This is the long side wall of a sealed transformer tank filled solid with oil. It must cool the oil and also give way as the oil swells.

Heights are from the ground. The wall is 824 mm long and lies on two flat steel faces, both 225 mm from the tank's centreline: one ends at 150 mm, the other starts at 645 mm. Corner strips lap the last 19 mm at each end. Two 8 mm round bars run along its outermost face, at 155 and 645 mm; on the rear wall that face also carries a 124 × 84 mm plate, centred at 530 mm. Nothing may lie more than 500 mm from the centreline.

Its share is about 1.1 kW of heat and 6 litres of swell, between -0.20 bar cold and 0.15 bar hot. Its worst pressure is 0.221 bar at mid-height, which it must bear elastically. Outdoors, -25 to 40 °C; 2,000 a year.

Hollow fins do both jobs: they add surface, and their flat sides bow. One S235 sheet is corrugated into 16 fins, 210 mm deep and 500 mm high, which give 16 × 2 × 0.21 × 0.5 = 3.4 m². At 45 mm pitch, 35 mm of air stays between them.

**Sheet, 1.4 mm.** At 0.221 bar the folds see 0.0221 × 210² / (2 × 1.4²) = 249 MPa across the fin, or about 221 MPa combined, against a yield of 235. At 1.2 mm they would yield.

**Depth.** Over 0.35 bar each side bows about 3.4 mm, 1.8 on average: 2 × 1.8 × 210 × 500 = 0.38 litres a fin, 6 litres in all. The swell goes with the fifth power of depth, so 180 mm would give less than half.

**Gap.** The fins are 7 mm wide inside, 5 at the pressed grooves. At -0.20 bar each side bows in by 1.9 mm, so they stay apart.

The fin ends are pinched and welded shut. About 70 mm stays flat at each end for the corner strips.

The model, in CadQuery:

```python
"""Long fin wall. The origin is in the middle of its lower edge, on the inner face: 143 mm above the ground and 225 mm from the tank's centreline. z is up, and the fins point to +y, away from the tank."""

import cadquery as cq

SIDES = (-1, 1)
TANK_L = 824
FIN_PITCH = 45
LONG_FIN_DEPTH = 210  # what the swell of the oil asks for
FIN_H = 500
FIN_GAP = 7
LONG_FINS = 16
LONG_WALL_T = 1.4
WALL_LAP = 7
FIN_TIP_R, FIN_END_R = 3, 1.6  # the fold, and the fold at its ends
FIN_PINCH, FIN_PINCH_L = 1, 20
FIN_GROOVE_L, FIN_GROOVE_W = 300, 45
FIN_GROOVE_DEPTH, FIN_GROOVE_FLANK = 1, 6
WALL_H = FIN_H + 2 * WALL_LAP


def outline(u, tip, r, z):
    """A closed wire across the fin at height z, with both corners at the tip rounded."""
    return (
        cq.Workplane("XY", origin=(0, 0, z))
        .moveTo(-u, 0)
        .lineTo(u, 0)
        .lineTo(u, tip - r)
        .tangentArcPoint((-r, r))
        .lineTo(-u + r, tip)
        .tangentArcPoint((-r, -r))
        .close()
        .val()
    )


def fin_shape(depth, sheet, inset=0):
    """A fin's outside, or the room so far inside it: round at the fold, pinched at both ends, and with a groove pressed into each side."""
    x, tip, end, knee = FIN_GAP / 2 + sheet - inset, depth - inset, FIN_H / 2 - inset, FIN_H / 2 - FIN_PINCH_L
    folds = [(x - FIN_PINCH, -end, FIN_END_R), (x, -knee, FIN_TIP_R), (x, knee, FIN_TIP_R), (x - FIN_PINCH, end, FIN_END_R)]
    fin = cq.Workplane(obj=cq.Solid.makeLoft([outline(u, tip, r - inset, z) for u, z, r in folds], True))
    for s in SIDES:
        groove = (
            cq.Workplane("YZ", origin=(s * x, depth / 2, 0))
            .slot2D(FIN_GROOVE_L, FIN_GROOVE_W, 90)
            .workplane(offset=-s * FIN_GROOVE_DEPTH)
            .slot2D(FIN_GROOVE_L - 2 * FIN_GROOVE_FLANK, FIN_GROOVE_W - 2 * FIN_GROOVE_FLANK, 90)
            .loft(ruled=True, combine=False)
        )
        fin = fin.cut(groove)
    return fin.val()


length = TANK_L
fins = LONG_FINS
depth = LONG_FIN_DEPTH
sheet = LONG_WALL_T

fin, room = fin_shape(depth, sheet), fin_shape(depth, sheet, inset=sheet)
places = cq.Workplane("XY", origin=(0, 0, WALL_H / 2)).rarray(FIN_PITCH, 1, fins, 1)

result = (
    cq.Workplane("XY")
    .box(length, sheet, WALL_H, centered=(True, False, False))
    .union(places.eachpoint(lambda loc: fin.moved(loc), True))
    .cut(places.eachpoint(lambda loc: room.moved(loc), True))
)
```
